- Lower, sliding half of a right shank link in a child's leg exoskeleton; it ends in the ankle.
- Datum: ankle axis. The knee axis is 270 to 340 mm above, in 10 mm steps.
- Slide: slot 32.2 × 15.2 mm, from 128 to 200 below the knee axis. A 5 mm index pin enters from outboard at 182, and an M6 limit screw from inboard at 167. A drive of 47 mm radius surrounds the knee axis.
- Ankle: 12 mm pin, pressed in; fork slot 16.2 wide, its floor 42 below the axis.
- Spring plungers 30 mm ahead and behind, tops 8 above the axis, hold the toes 11 deg up.
- Foot travel: 16 deg down to 26 up, ended by 5 mm pins in the fork at 27 mm radius, 43.9 deg either side of straight below the axis when the sole is level. A 5.5 mm locking dog at that radius, straight below, fixes 11 deg up.
- Load: 500 N upward, 95 mm inboard.
- 150 a year, plus 150 mirrored.

Slide, pivot and rocker in one piece leave no joint to work loose, so I mill the bar from 6061 plate and hard anodise it for sliding. The section is 32 × 15 mm, with 0.1 mm play a side.

The bar reaches 215 mm above the ankle. Full engagement at 340 needs 212; at 270 the drive allows 223.

Eight 5.1 mm holes take the index pin. A 76 mm slot, 4 mm deep, ends the travel. The worst section is where both meet: 500 × 95 = 47.5 N m over about 980 mm³ is 48 MPa.

At the ankle, two rounded noses press the plungers. They are turned 11 deg from the bar, so equal springs hold the toes up. A 16 mm wide tail below meets the stop pins and has a 5.6 mm hole for the dog. The pin's bore is 0.03 mm under size. Engraved ticks show the length.

The part in build123d (millimetres):

```python
"""Shank bar right. Slides in the knee's channel; its origin is the ankle axis, with X down, Y forward and Z outboard from the inboard face of the knee's 13 mm plate. Its rocker is turned so that the springs hold the toes up."""

import math
from build123d import *

RIGHT, LEFT = -1, 1
UP = (0, 0, 1)
DOWN = (0, 0, -1)
ON_BASE = (Align.CENTER, Align.CENTER, Align.MIN)
SLIDE_PLAY = 0.1
SHANK_RANGE = (270, 340)
INDEX_PITCH = 10
ANKLE_RANGE = (-16, 26)
TOE_LIFT = 11
ANKLE_MIDDLE = sum(ANKLE_RANGE) / 2
PLATE_THICKNESS = 13
PLATE_END = 200
BAR_WIDTH = 32
BAR_THICKNESS = 15
SHANK_BAR = 215
PLUNGER_X = 182
PLUNGER_PIN = 5
LIMIT_X = 167
LIMIT_SLOT = 7
LIMIT_DEPTH = 4
TICK_WIDTH, TICK_DEPTH = 1.2, 0.3
ANKLE_PIN_D = 12
ANKLE_PIN_SEAT = ANKLE_PIN_D - 0.03  # a press fit in the shank bar; head and clip keep the pin from walking out
SHANK_BAR_Z = PLATE_THICKNESS + SLIDE_PLAY
ROCKER_FACE = -8
ROCKER_DEPTH = 13
ROCKER_NOSE = 6
ROCKER_HUB = 14
ROCKER_TAIL = 35
ROCKER_TAIL_WIDTH = 16
ANKLE_STOP_R = 27
LOCK_DOG_D = 5.5
SPRING_Y = 30


def sin(angle):
    return math.sin(math.radians(angle))


def cos(angle):
    return math.cos(math.radians(angle))


def polar(r, angle):
    return (r * cos(angle), r * sin(angle))


def at_z(points, z):
    return [(x, y, z) for x, y in points]


def holes(points, d, depth, way=DOWN):
    """Round holes that start at the points and run along way."""
    with Locations(*[Plane(p, z_dir=way) for p in points]):
        Cylinder(d / 2, depth, align=ON_BASE, mode=Mode.SUBTRACT)


def countersinks(points, d, way=DOWN, depth=1.0):
    """A lead-in of 45 degrees, d across at the face."""
    with Locations(*[Plane(p, z_dir=way) for p in points]):
        Cone(d / 2, d / 2 - depth, depth, align=ON_BASE, mode=Mode.SUBTRACT)


def outline(corners):
    """A face through corners (x, y) or, rounded, (x, y, radius)."""
    turn = sum(a[0] * b[1] - a[1] * b[0] for a, b in zip(corners, corners[1:] + corners[:1]))
    face = Face(Wire.make_polygon([c[:2] for c in (corners if turn > 0 else corners[::-1])]))
    for x, y, r in (c for c in corners if len(c) == 3):
        face = face.fillet_2d(r, [face.vertices().sort_by_distance((x, y, 0))[0]])
    return face


def handed(side):
    """Leg pieces are drawn for the right leg, and mirrored for the left."""
    if side == LEFT:
        mirror(about=Plane.XZ, mode=Mode.REPLACE)


def index_holes(span, y):
    """Where the plunger drops in, from the joint at the bar's lower end."""
    return [(PLUNGER_X - length, y) for length in range(span[0], span[1] + 1, INDEX_PITCH)]


def limit_slot(span, y):
    """The slot whose ends meet the limit screw."""
    return Pos(LIMIT_X - sum(span) / 2, y) * outline([(way * (span[1] - span[0] + 6) / 2, across * LIMIT_SLOT / 2, 3) for way, across in ((-1, -1), (1, -1), (1, 1), (-1, 1))])


def scale_ticks(span, y):
    """The length is read where the ticks leave the slide."""
    return [((PLATE_END - length, y + 6), (PLATE_END - length, y + (14 if k % 2 == 0 else 11))) for k, length in enumerate(range(span[0], span[1] + 1, INDEX_PITCH))]


def engrave(ticks, face):
    with BuildSketch(face, mode=Mode.PRIVATE) as marks:
        for start, end in ticks:
            SlotCenterPoint((Vector(start) + Vector(end)) / 2, end, TICK_WIDTH)
    extrude(marks.sketch, TICK_DEPTH, dir=-face.z_dir, mode=Mode.SUBTRACT)


def turned_by(corners, angle):
    return [(c[0] * cos(angle) - c[1] * sin(angle), c[0] * sin(angle) + c[1] * cos(angle), *c[2:]) for c in corners]


side = RIGHT

wing, back, tail, top = SPRING_Y + ROCKER_NOSE, ROCKER_FACE - ROCKER_DEPTH, ROCKER_TAIL_WIDTH / 2, SHANK_BAR_Z + BAR_THICKNESS
front, rear = (turned_by([(back, way * wing, 6), (ROCKER_FACE, way * wing, ROCKER_NOSE), (ROCKER_FACE, way * ROCKER_HUB, 5), (8, way * ROCKER_HUB, 12)], TOE_LIFT)
               + turned_by([(16, way * tail, 8), (ROCKER_TAIL, way * tail, 4)], ANKLE_MIDDLE) for way in (1, -1))
with BuildPart() as bar:
    extrude(Plane.XY.offset(SHANK_BAR_Z) * outline([(-SHANK_BAR, BAR_WIDTH / 2, 3), (-32, BAR_WIDTH / 2, 10), *front, *rear[::-1], (-26, -BAR_WIDTH / 2, 10), (-SHANK_BAR, -BAR_WIDTH / 2, 3)]),
            BAR_THICKNESS, dir=UP)
    holes([(0, 0, top)], ANKLE_PIN_SEAT, BAR_THICKNESS)
    countersinks([(0, 0, top)], ANKLE_PIN_D + 1)
    holes([(*polar(ANKLE_STOP_R, TOE_LIFT), top)], LOCK_DOG_D + 0.1, BAR_THICKNESS)
    holes(at_z(index_holes(SHANK_RANGE, 0), top), PLUNGER_PIN + 0.1, 7.5)
    extrude(Plane.XY.offset(SHANK_BAR_Z) * limit_slot(SHANK_RANGE, 0), LIMIT_DEPTH, dir=UP, mode=Mode.SUBTRACT)
    engrave(scale_ticks(SHANK_RANGE, 0), Plane.XY.offset(top))
    handed(side)

result = bar.part
```
